Fog forms over an atomizer of 110 mm diameter in a bath of disinfectant, and this upright duct leads it 341.5 mm up to a mast. Heights are from its lower end, 6 mm above the bath's floor: the liquid stands between 35 and 52 mm; a 3 mm PP plate with a 125.4 mm hole, to which the duct must be joined tightly, has its underside at 72 mm; air blown in under that plate at up to 40 m³/h must get inside. Higher up it passes a tank with a 129 mm passage and a cover with a 127 mm hole at the top, where the mast's spigot, 119.6 mm across and 73 long with a lip seal for a 120 mm bore, slides in by hand. A push of 70 N on the mast acts 501 mm above the top, the atomizer is lifted out through the duct, and 300 are made a year.

Standard PP pipe, 125 × 3.1 mm, fits the plate's hole, welds to the plate and stands the liquid, so the part is sawn from it. The 118.8 mm bore lets the atomizer through with 4.4 mm to spare all round.

Pipe isn't round enough for a lip seal. I bore the top 80 mm to 120 mm, which leaves 2.5 mm of wall, with a 4 mm lead-in that opens by 1.5 mm a side so the lip isn't cut. At the spigot's lower end the push brings 70 × 574 = 40 N m, or 1.4 MPa in that bored wall.

The foot stands in the liquid and calms it over the discs. Air enters through twelve 20 mm ports centred at 60.5 mm, just under the plate. Together they open 3770 mm², so the air runs at about 3 m/s. At the highest level their lowest 1.5 mm is under liquid, which costs 3% of the area.

The part in build123d (millimetres):

```python
"""Riser. It stands on z = 0, its lower end; the levels named _Z and _TOP below are heights above the ground under the machine."""

from build123d import *

DOWN = (Align.CENTER, Align.CENTER, Align.MAX)
WALL = 3
SHEET = 1.5  # thickness of the steel floor that carries the bath on legs
LEDGE_Z = 338  # underside of that steel floor
SEAT_Z = 696
SPIGOT_L = 80
FLOOR_TOP = LEDGE_Z + SHEET
CHAMBER_H = 76
LEG_L = 80
FRAME_T = 2  # steel frame between the legs and the bath's flange
FLANGE_Z = FLOOR_TOP + LEG_L + FRAME_T
CHAMBER_Z = FLANGE_Z - CHAMBER_H
RISER_D, RISER_WALL, RISER_TOP, RISER_LEAD_IN = 125, 3.1, SEAT_Z, (1.5, 4)  # PP pipe 125 x 3.1
RISER_SEAT_D = 120  # bored for the mast's spigot and seal
RISER_Z = CHAMBER_Z + WALL + 6  # its foot stands in the bath as a baffle, and keeps the liquid over the discs still
PORTS, PORT_D, PORTS_Z = 12, 20, 415  # the air enters it under the plate


def tube(d, wall, length):
    with BuildPart() as pipe:
        with BuildSketch():
            Circle(d / 2)
            Circle(d / 2 - wall, mode=Mode.SUBTRACT)
        extrude(amount=length)
    return pipe.part


length, seat, (wide, long) = RISER_TOP - RISER_Z, RISER_SEAT_D / 2, RISER_LEAD_IN
with BuildPart() as riser:
    add(tube(RISER_D, RISER_WALL, length))
    with Locations((0, 0, length)):
        Cylinder(seat, SPIGOT_L, align=DOWN, mode=Mode.SUBTRACT)
        Cone(seat, seat + wide, long, align=DOWN, mode=Mode.SUBTRACT)  # lead-in for the seal
    with Locations((0, 0, PORTS_Z - RISER_Z)):
        with PolarLocations(RISER_D / 2, PORTS):
            Cylinder(PORT_D / 2, 4 * RISER_WALL, rotation=(0, 90, 0), mode=Mode.SUBTRACT)

result = riser.part
```
